- A laminated core, 55 mm long, turns with a generator's shaft. Four M6 screws come through it from the rear and hold a rectifier there. This part takes their pull at the core's front face and presses the sheets together.
- The screws lie on a radius of 46 mm, at 0.5°, 90.5°, 180.5° and 270.5°, seen from the rear. Their ends stand 11.4 mm out of the core's front face.
- Two leads in glass sleeves run along the shaft and enter the core through 10 mm holes, on a radius of 43 mm at 135° and 315°. They must not chafe.
- The shaft is 70 mm in diameter here. The part is slipped over it before the core is pressed on.
- The core's winding overhangs its face from 72 mm radius outward.
- Speed: 1,500 rpm, and 2,000 rpm for two minutes.
- Quantity: 1,200 a year.

Four loose nuts would press on small spots of thin sheet, and would need holding while the screws are tightened from the other end. One threaded ring spreads the force and needs no spanner.

It is cut from 8 mm S235 plate, then drilled and tapped M6. The thread is 8 mm long, 1.3 times the screw's diameter, and the screws still come 3.4 mm through.

The bore is 71 mm, so the ring slips over the 70 mm shaft. The outside is 120 mm, which leaves 12 mm to the winding.

The leads rise from the shaft into the core just where the ring sits. Two notches, 16 mm wide and open to the bore, let them through. They reach 51 mm radius and leave 9 mm of rim outside. The ring is tumbled, because a sharp cut edge would wear through a lead's sleeve, and then zinc plated.

The model, in OpenSCAD:

```openscad
// Exciter clamp ring. Takes the rectifier's screws, which pass through the core and press its sheets together; notches clear the field leads. Drawn from its front face, with z to the rear: the core lies against the face at z = 8.

$fn = 192;

ROTOR_ANGLE = 21;
CARRIER_LEG_R = 46;
CARRIER_LEG_ANGLE = 67.5;
CLAMP_RING = [71, 120, 8];  // bore, outside, thickness
CLAMP_NOTCH_W = 16;
CARRIER_SCREW_HOLE = 6;
SINK_SCREW_ANGLE = 68;
FIELD_HOLE_R = 43;
FIELD_HOLE_ANGLE = 90 - SINK_SCREW_ANGLE;
RECTIFIER_ANGLE = ROTOR_ANGLE + 135 - FIELD_HOLE_ANGLE;  // puts the notches for the field leads at 135 and 315 degrees
CARRIER_TURN = RECTIFIER_ANGLE - ROTOR_ANGLE;

module circle_of(pcd, count, start = 0) {
    for (k = [0 : count - 1])
        rotate(start + 360 * k / count)
            translate([pcd / 2, 0])
                children();
}

module ring(bore, outside) {
    difference() {
        circle(d = outside);
        circle(d = bore);
    }
}

// Round-ended notch, open towards the bore.
module notch(w) {
    hull() {
        circle(d = w);
        translate([-2 * w, 0])
            circle(d = w);
    }
}

linear_extrude(CLAMP_RING[2])
    difference() {
        ring(CLAMP_RING[0], CLAMP_RING[1]);
        rotate(CARRIER_TURN) {
            circle_of(2 * FIELD_HOLE_R, 2, FIELD_HOLE_ANGLE)
                notch(CLAMP_NOTCH_W);
            circle_of(2 * CARRIER_LEG_R, 4, CARRIER_LEG_ANGLE)
                circle(d = CARRIER_SCREW_HOLE);
        }
    }
```
